Parallel rods in a fast picking robot hang on balls. This part is the ball with its mounting.

1. The ball runs in a dry acetal cup with a 22.06 mm bore. The cup's rim reaches 2 mm past the ball's centre, toward the mounting.
2. The cup tilts up to 45 degrees to each side from facing the ball squarely.
3. The mounting face is 25 mm from the ball's centre, square to the part's axis, in aluminium, with an M10 thread at least 21 mm deep.
4. The rod loads the ball's centre with up to 950 N across the axis, reversing with every cycle.
5. No lubrication, dry hall. Cups are replaced; the ball should outlast them.
6. It is fitted and removed with a spanner.
7. Quantity: 3600 a year.

The ball has to outlast its plastic cups without grease, so it must be hard, smooth and free of rust. Tempered 420 stainless bar is turned, then the 22 mm ball is induction hardened and ground. It has 0.06 mm of play in the cup.

Behind the ball a 10 mm neck lets the rim tilt past 45 degrees. Its stress is 950 x 11.8/98 = 114 MPa, and it opens in a cone to a 17 mm collar.

At the mounting face the moment is 950 x 25 = 24 N m. The 7.8 mm undercut beside the thread would see about 510 MPa if it took all of that, so the collar has to bear on the face. The stud must be tight: a loose one would tire there.

Two flats, 15 mm apart, take the spanner. They start 1.5 mm above the seat, which stays a full ring. The thread end is 19 mm long.

The part in CadQuery (millimetres):

```python
"""Ball stud."""

import math
import cadquery as cq

PAIR_W = 110
CROSS_W = 60
BALL_D, STUD_NECK, COLLAR_D, COLLAR_L, COLLAR_FLATS, FLATS_FROM = 22, 10, 17, 8, 15, 1.5
STUD_THREAD, STUD_L, STUD_RELIEF = 10, 19, 3.15
STUD_REACH = (PAIR_W - CROSS_W) / 2


def stud_outline(stock=0):
    """Half section of a ball stud, from the tip of its thread to the pole of the ball, which is centred on the origin."""
    r, seat, collar, thread = BALL_D / 2 + stock, -STUD_REACH, COLLAR_D / 2, STUD_THREAD / 2
    neck = (STUD_NECK / 2, -math.sqrt(r * r - STUD_NECK ** 2 / 4))
    return (
        cq.Workplane("XZ")
        .moveTo(0, seat - STUD_L)
        .lineTo(thread - 1, seat - STUD_L)
        .lineTo(thread, seat - STUD_L + 1)
        .lineTo(thread, seat - STUD_RELIEF)
        .lineTo(thread - 1.1, seat - STUD_RELIEF)
        .lineTo(thread - 1.1, seat)
        .lineTo(collar, seat)
        .lineTo(collar, seat + COLLAR_L)
        .lineTo(neck[0], neck[1] - 2)
        .lineTo(*neck)
        .threePointArc((r, 0), (0, r))
        .close()
    )


stud = (
    stud_outline()
    .revolve(360, (0, 0, 0), (0, 1, 0))
    .edges("%CIRCLE")
    .filter(lambda e: abs(e.radius() - STUD_NECK / 2) < 0.01 and e.Center().z > -STUD_REACH)
    .fillet(1.8)
)

flats = (
    cq.Workplane("XY", origin=(0, 0, FLATS_FROM - STUD_REACH))
    .pushPoints([(s * (COLLAR_FLATS / 2 + 2), 0) for s in (-1, 1)])
    .rect(4, COLLAR_D)
    .extrude(COLLAR_L + 2)
)

result = stud.cut(flats)
```
